A plano-convex lens, 20 mm across with a 2 mm edge and a crown 1.1 mm higher, lies flat side down on a ledge in its cell, over an O-ring that it must keep squeezed. The part wanted here holds it there. Measured from the ledge, the cell's mouth is at 12 mm; its top 6 mm is threaded M22×1, and below that the bore is 21 mm, until at 2 mm it narrows to 20.2 mm round the lens. Nothing may stand out of the mouth, because another piece passes over it. Light needs a clear 10 mm, and reflections spoil the reading. The lens must come out for cleaning, with a simple tool. Outdoor air reaches this side; 40 a year.

A threaded ring fits the cell and comes out again. It is turned from 6061, threaded and parted off in one chucking, then anodised black against reflections.

It touches the glass on one circle, 18.6 mm across, close to the lens's edge and outside the light. There the crown has risen only 0.15 mm above the edge, so a ring 9.85 mm long ends flush with the cell's mouth when the lens lies on its ledge. The ledge, not the fitter's hand, then sets the squeeze of the O-ring.

A nose of 20.8 mm runs in the 21 mm bore and keeps the ring centred, and the M22×1 thread takes only the outer 5.5 mm. The bore is 15 mm, well clear of the light, and flares toward the lens up to the contact circle. Two holes of 1.5 mm, 18 mm apart in the outer face, take a pin spanner.

CAD program (FreeCAD, mm):

```python
"""Lens ring. It presses the lens down on the cell's ledge, which sets the squeeze of the O-ring.

z = 0 is the ring's end on the glass, 2.15 above the ledge, and z runs out toward the cell's mouth.
LENS_Z, LENS_RING_Z and CELL_L count from a plane in the cell 21 below the ledge.
"""

import FreeCAD as App
import Part
from FreeCAD import Vector

CELL_L = 33
LENS_D = 20
LENS_Z = 21
LENS_EDGE = 2


def section(*corners):
    """Half section of a turned piece, from corners (diameter, z) or (diameter, z, chamfer)."""
    plain_corners, points = [Vector(c[0] / 2, 0, c[1]) for c in corners], []
    for k, (corner, at) in enumerate(zip(corners, plain_corners)):
        beside = (plain_corners[k - 1], plain_corners[(k + 1) % len(corners)])
        points += [at + (other - at).normalize() * corner[2] for other in beside] if len(corner) > 2 else [at]
    return Part.Face(Part.makePolygon(points + points[:1]))


def turned(*corners):
    """Solid of revolution about the z axis, from the corners of its half section."""
    return section(*corners).revolve(Vector(0, 0, 0), Vector(0, 0, 1), 360)


def drill(piece, places, d, depth):
    """Cuts blind holes in the piece; they end in the drill's point."""
    tool = turned((0, 0), (d, 0), (d, -depth), (0, -depth - 0.3 * d))
    return piece.cut([tool.translated(at) for at in places])


LENS_SAG, LENS_RING_SEAT = 1.1, 18.6
LENS_RING_Z = LENS_Z + LENS_EDGE + LENS_SAG * (1 - (LENS_RING_SEAT / LENS_D) ** 2)
LENS_RING_H, LENS_RING_BORE = CELL_L - LENS_RING_Z, 15
LENS_RING_THREAD = (LENS_RING_H - 5.5, LENS_RING_H)
LENS_RING_HOLES = [Vector(x, 0, LENS_RING_H) for x in (18 / 2, -18 / 2)]  # for a pin spanner

nose = LENS_D + 0.8
ring = turned(
    (LENS_RING_BORE, 0, (LENS_RING_SEAT - LENS_RING_BORE) / 2),
    (nose, 0),
    (nose, LENS_RING_THREAD[0]),
    (22, LENS_RING_THREAD[0] + 0.6),
    (22, LENS_RING_H, 0.6),
    (LENS_RING_BORE, LENS_RING_H),
)
ring = drill(ring, LENS_RING_HOLES, 1.5, 2)

result = ring
Part.show(result)
```
